Near the middle of a machine's cabinet, a cross rail holds up the two long guide tubes, and a post in the front wall and one in the back wall carry its ends. Each post fills the 584 mm between a lower and an upper frame rail, both of mild steel and 50 mm wide, whose faces it must not stand proud of; measured from the lower rail's top, the 50 x 50 mm cross rail butts against the post's inner face at 454 to 504 mm and brings down up to 1,000 N. The machine is built 200 times a year, so 400 posts are needed.

The post is S235 square tube, 50 x 50 x 2.5 mm, sawn to 584 mm and welded in. At 50 mm it lies flush with the rails above and below, so wall panels pass it without packing.

The 1,000 N acts on the inner face, 25 mm off the axis. That gives about 2.2 MPa of compression and 25,000/6,800 = 3.7 MPa of bending, so this common size has ample reserve.

Both ends are welded shut against the rails. Air trapped inside would blow through the last weld and swell again in the coating oven, so one wall has a 4.5 mm vent hole. It sits at mid-length in a side wall, clear of the cross rail's weld.

CAD program (FreeCAD, mm):

```python
"""Mullion, drawn lying along X with its middle at the origin. +X is up in the machine, so the lower rail's top is at x = -292; the vent's wall, +Z, is a side wall."""

import FreeCAD as App
import Part
from FreeCAD import Vector

TABLE = 800
SKIRT = 108
SKIN = 1.5
DECK = 2
FLOOR_T = 1
PANEL_PLAY = 2  # the walls slide over the frame with this much room, which shims take up at each skirt screw
TUBE = 50
TUBE_WALL = 2.5
TUBE_R = 5
VENT_D = 4.5
FRAME_LO, FRAME_HI = SKIRT + SKIN + PANEL_PLAY + FLOOR_T, TABLE - DECK - SKIN
SILL = FRAME_LO + TUBE  # top of the lower rails


def bar(length, size, r):
    """A square bar along X, centred on the origin, with its long edges rounded."""
    box = Part.makeBox(length, size, size, Vector(-length / 2, -size / 2, -size / 2))
    return box.makeFillet(r, [e for e in box.Edges if e.BoundBox.XLength > length / 2])


def tube(length, size=TUBE, wall=TUBE_WALL, r=TUBE_R):
    return bar(length, size, r).cut(bar(length, size - 2 * wall, r - wall))


def vent():
    return Part.makeCylinder(VENT_D / 2, TUBE)


result = tube(FRAME_HI - TUBE - SILL).cut(vent())
Part.show(result)
```
